Six capped 1.5 ml tubes (body 10.8 mm, rim 13 x 1.2 mm, 39 mm long) must spin at 2,750 to 3,000 rpm with at least 300 x g at their tips, hang securely at rest and go in by hand from above. With the foot's centre as datum, a deck lies 6.5 mm below, and the lid's inside is a sphere of 52.3 mm radius centred 9.8 mm below; the rotor carries a brass hub, 11 mm across to z 7.5 and 8 mm, knurled, to z 17.5, whose M3 set screw at z 3.8 needs a key from the side. A full tube pulls up to 10.5 N, the rotor is washed and wiped with ethanol, and the maker of these 10,000 a year has no slanted slides in its moulds.

At 2,750 rpm, 300 x g needs a 35.5 mm tip radius. Seats at 16 mm radius, tilted 45°, put the tips at 42.7 mm and keep the caps 3 mm from the lid.

Glass-filled nylon is stiff and stands washing. It is moulded round the hub, so no joint has to be pressed or glued.

- **Dish:** 3.5 mm thick, on a 15 mm stem.
- **Holes:** 11 mm, each with a flat 13.6 mm seat square to the tube, so the rim bears evenly. Core and cavity meet in the straight draw to form them, so the full bore is short.
- **Skirt:** 70 mm across. It lies 0.25 mm over the tubes and stops them swinging up at speed.
- **Cradles:** a rib under each hole carries on the bore's lower side, so a resting tube hardly droops.
- **Key hole:** 3.4 mm through the stem, between two tubes.

CAD program (build123d, mm):

```python
"""Rotor. A dish on a stem, with a cored rim and a skirt."""

from math import sqrt
from build123d import *

DRAFT = 1
UP = (Align.CENTER, Align.CENTER, Align.MIN)
DOWN = (Align.CENTER, Align.CENTER, Align.MAX)
M3_CLEAR = 3.4
ROTOR_H = 31
STEM_R = 7.5
CROWN_R = 6
CROWN_Z = 20
RIM_R, SKIRT_R, SKIRT_Z = 27.5, 35, 17
ROTOR_WALL, SKIRT_T = 3.5, 2.4
PLACES = 6
TILT = 45
HOLE_D = 11  # standard rotor hole for a 1.5 ml tube
SEAT_R, SEAT_Z = 16, 26.6  # middle of the underside of a tube's rim
LAND_D, LAND_FOOT_D, LAND_H, LEAD_IN = 13.6, 17, 1.5, 0.5  # a flat seat under each tube's rim, square to the hole
HOLE_DEPTH, CRADLE_R, CRADLE_Z = 12, 19.5, 14.3  # a rib under each hole keeps the resting tube from drooping
HUB_D, HUB_COLLAR, KNURL_D, HUB_H, GRUB_Z = 11, 7.5, 8, 17.5, 3.8
SEAT = Pos(SEAT_R, 0, SEAT_Z) * Rot(Y=-TILT)
SEATS = [Rot(Z=(i - 0.5) * 360 / PLACES) * SEAT for i in range(PLACES)]
GRUB = Pos(Z=GRUB_Z) * Rot(Y=90)  # between two tubes
DISH = SEAT_R - SEAT_Z + 1.26  # the dish meets each seat at its sides
UNDER_DISH = DISH + ROTOR_WALL * sqrt(2)
UNDER_SKIRT = SEAT_R + SEAT_Z + (HOLE_D / 2 + 0.15) * sqrt(2)  # the skirt keeps the spinning tubes from swinging up
SKIRT = UNDER_SKIRT + SKIRT_T * sqrt(2)


def cradle():
    """A rib that grows from the dish's underside, along +x."""
    inside = UNDER_DISH - ROTOR_WALL / 2
    with BuildPart() as rib:
        with BuildSketch(Plane.XY.offset(CRADLE_Z)):
            Rectangle(CRADLE_R, SKIRT_T, align=(Align.MIN, Align.CENTER))
        extrude(amount=SEAT_Z - CRADLE_Z, taper=-DRAFT)
        with BuildSketch(Plane.XZ):
            Polygon((inside, 0), (RIM_R, 0), (RIM_R, RIM_R - inside), align=None)
        extrude(amount=SKIRT_T, both=True, mode=Mode.INTERSECT)
    return rib.part


def hub_blank():
    """The hub's outside: a collar and a knurled spigot."""
    with BuildPart() as hub:
        Cylinder(HUB_D / 2, HUB_COLLAR, align=UP)
        Cylinder(KNURL_D / 2, HUB_H, align=UP)  # the knurl is drawn plain
        chamfer(hub.edges().sort_by(Axis.Z)[-1], 0.5)
    return hub.part


hub, rib, groove_z, groove_r = hub_blank(), cradle(), ROTOR_H - ROTOR_WALL + 0.4, RIM_R - SKIRT_T + 0.2
groove = [(UNDER_DISH + groove_z, groove_z), (groove_r, groove_z), (groove_r + 0.2, UNDER_SKIRT - groove_r - 0.2)]
lip, shoulder = (SKIRT_R, SKIRT - SKIRT_R), (RIM_R + 0.7, SKIRT - RIM_R - 0.7)
rim = [(RIM_R, ROTOR_H), (DISH + ROTOR_H, ROTOR_H)]
crown = [(CROWN_R, CROWN_R - DISH), (CROWN_R - 0.3, CROWN_Z)]
neck = (STEM_R, STEM_R - UNDER_DISH)
with BuildPart() as rotor:
    with BuildSketch(Plane.XZ) as section:
        Polygon((0, 0), (STEM_R - 0.2, 0), neck, *groove, (UNDER_SKIRT - SKIRT_Z, SKIRT_Z), (SKIRT_R + 0.05, SKIRT_Z), lip, shoulder, *rim, *crown, (0, CROWN_Z), align=None)
        for corners, radius in ((rim[:1], 3), (rim[1:], 2), ([neck, *groove[:2], lip, shoulder, *crown], 1)):
            fillet([section.vertices().sort_by_distance((*corner, 0))[0] for corner in corners], radius)
    revolve()
    with PolarLocations(0, PLACES, start_angle=180 / PLACES):
        add(rib)
    with Locations(*SEATS):  # the seats end flush with the rim
        Cone(LAND_FOOT_D / 2, LAND_D / 2, LAND_H, align=DOWN)
    split(bisect_by=Plane.XY.offset(ROTOR_H), keep=Keep.BOTTOM)
    with Locations(*SEATS):  # lead-ins, and bores that run on along the cradles
        Cone(HOLE_D / 2 - LEAD_IN, HOLE_D / 2 + LEAD_IN, 2 * LEAD_IN, align=DOWN, mode=Mode.SUBTRACT)
        Cylinder(HOLE_D / 2, HOLE_DEPTH, align=DOWN, mode=Mode.SUBTRACT)
    add(hub, mode=Mode.SUBTRACT)
    with Locations(GRUB):
        Cylinder(M3_CLEAR / 2, STEM_R + 1, align=UP, mode=Mode.SUBTRACT)

result = rotor.part
```
